Behind a robot's curved chest plate, something must tie the plate and the emblem on its front to the frame.

Take the datum on the back of the chest plate, at the emblem's centre.
- The emblem has M4 threads at ±62 mm across, 7 mm below the datum. Its screws come from behind and clamp the chest plate too.
- The plate curves up and down with a radius of 450 mm and is straight across. Its top is screwed to the frame at both shoulders, which keeps it from tipping.
- Two frame arms reach forward. Their outer faces are at ±74 mm, with M3 threads 7 mm below and 24.25 mm behind the datum.
- The chest goes on last, so the frame screws must be driven from the sides.
- A visitor may push the emblem with 80 N.

Two a year are wanted, for dry indoor use.

Screws from behind and from both sides lead to a U: a web along the chest plate and an arm back along each frame arm. I cut it from 3 mm 5052-H32 and bend it twice on the brake.

The inside is 149 mm wide, which leaves 0.5 mm a side over the 148 mm frame. A brake holds such a width to about ±0.3 mm, so with only 0.1 mm a side the U might jam on the frame. The M3 screws draw up the 0.5 mm a side. The arms are 33 mm deep, enough to hold the M3 screws 24 mm back with metal behind them. The web is only 14 mm tall, because a flat strip can't follow the 450 mm curve: over 14 mm the plate departs from flat by about 0.2 mm.

With 80 N in the middle of the emblem, each M4 screw brings 40 N at 14 mm from the arm's middle. At the 4.5 mm hole that gives 560 / 14.3 = 39 MPa. A push to one side can put all 80 N on one screw: 1120 / 14.3 = 78 MPa. Both are well within the sheet's strength.

The model, in FreeCAD:

```python
"""Chest bracket. Its origin lies 0.25 mm behind the datum, to leave room for the plate's curve; y up, z toward the emblem (HEART)."""

import FreeCAD as App
import Part
from FreeCAD import Vector

CLEAR = {3: 3.4, 4: 4.5}  # ISO 273, medium
BRACKET_T = 3  # thickness of the bracket's sheet
TRAY_HALF = 74
BRACKET_GAP = 0.5  # from each arm to the frame; a brake holds the inside width to about 0.3
HEART_SCREW_X = 62


def rounded(half, top, r):
    """A block from z = -33 up to top, with its two upper corners rounded."""
    block = Part.makeBox(2 * half, 14, top + 33, Vector(-half, -14, -33))
    corners = [e for e in block.Edges if abs(e.CenterOfMass.x) > half - 0.01 and e.CenterOfMass.z > top - 0.01]
    return block.makeFillet(r, corners)


half = TRAY_HALF + BRACKET_T + BRACKET_GAP
bracket = rounded(half, 0, 2 * BRACKET_T).cut(rounded(half - BRACKET_T, -BRACKET_T, BRACKET_T))

# Clearance holes: two for the heart's screws, and one across both arms for the side screws
holes = [Part.makeCylinder(CLEAR[4] / 2, BRACKET_T + 2, Vector(s * HEART_SCREW_X, -7, -BRACKET_T - 1)) for s in (-1, 1)]
holes.append(Part.makeCylinder(CLEAR[3] / 2, 2 * half + 2, Vector(-half - 1, -7, -24), Vector(1, 0, 0)))

result = bracket.cut(holes)
Part.show(result)
```
